- Backs up the coil spring that closes a clamp arm on a microplate, and lets a fitter set the spring's force.
- Datum: top of the plate carrier, below the middle of the plate's nest; y points back.
- Carrier: 8 mm thick, M3 threads right through at x -66 and 56, y 72.5.
- Arm: its rear face is at y 62 where the spring bears, at x 0, z 7.1. That is the open position; shut, it moves 2 mm forward.
- Spring: 4.5 mm outside, 17 mm free, 1.9 N/mm. It should be 11 mm long with the arm open, and must not buckle or fall out.
- Nest plate in front: up to y 64. The arm also has a leg that passes at x -84.
- A second microplate travels overhead, 21.6 mm above the datum. The bearing block and motor that turn it over travel with it and hang lower, at 21 mm.
- Dry, wiped with ethanol. One per machine, 150 machines a year.

With the arm open the spring is squeezed 17 - 11 = 6 mm and pushes with about 11.5 N, so the bar's work is to guide and adjust it. It is milled from 6061 flat bar.

- **Spring hole:** an M6 thread right through at x 0, z 7.1, in line with the arm. The spring sits 6 mm deep in it, which keeps it from buckling or falling out. A 5 mm set screw behind is the stop; one turn is 1 mm, or 1.9 N.
- **Depth:** 11 mm holds those 6 mm of spring and the 5 mm screw, which ends flush. The front face, at y 67, leaves the open arm 5 mm.
- **Length:** 142 mm, 10 mm past each of the carrier's threads. The left end stays 8 mm clear of the arm's leg.
- **Height:** 17 mm, which is 4 mm below the bearing block and motor that pass over, and 4.6 mm below their plate. The screw heads are sunk 3.5 mm.

The part in build123d (millimetres):

```python
"""Spring bar."""

from build123d import *

INSERT_T = 4
BAR_X, BAR_Y, BAR_H, BAR_SCREWS = (-76, 66), 67, 17, (-66, 56)
ARM_T = 5
ARM_Z = 0.6
SEAT_L = 11
SPRING_Z = ARM_Z + ARM_T / 2
UP = (0, 0, 1)
FORE = (0, -1, 0)
CLEAR = {3: 3.4, 4: 4.5, 5: 5.5}
CUT = Mode.SUBTRACT


def seats(out, points):
    """Places on a face, with z pointing out of it."""
    return [Plane(p, z_dir=out).location for p in points]


def level(z, points, out=UP):
    return seats(out, [(x, y, z) for x, y in points])


def upright(y, points, out=FORE):
    return seats(out, [(x, y, z) for x, z in points])


def block(x, y, z, mode=Mode.ADD):
    with Locations((min(x), min(y), min(z))):
        Box(*(abs(b - a) for a, b in (x, y, z)), align=Align.MIN, mode=mode)


def drill(spots, d, depth):
    with Locations(*spots):
        Cylinder(d / 2, depth, align=(Align.CENTER, Align.CENTER, Align.MAX), mode=CUT)


def counterbore(spots, m, depth, head):
    drill(spots, CLEAR[m], depth)
    drill(spots, 2 * m, head)


BAR_HOLES = [(x, BAR_Y + SEAT_L / 2) for x in BAR_SCREWS]

with BuildPart() as p:
    block(BAR_X, (BAR_Y, BAR_Y + SEAT_L), (0, BAR_H))
    counterbore(level(BAR_H, BAR_HOLES), 3, BAR_H, 3.5)
    drill(upright(BAR_Y, [(0, INSERT_T + SPRING_Z)]), 6, SEAT_L)

result = p.part
```
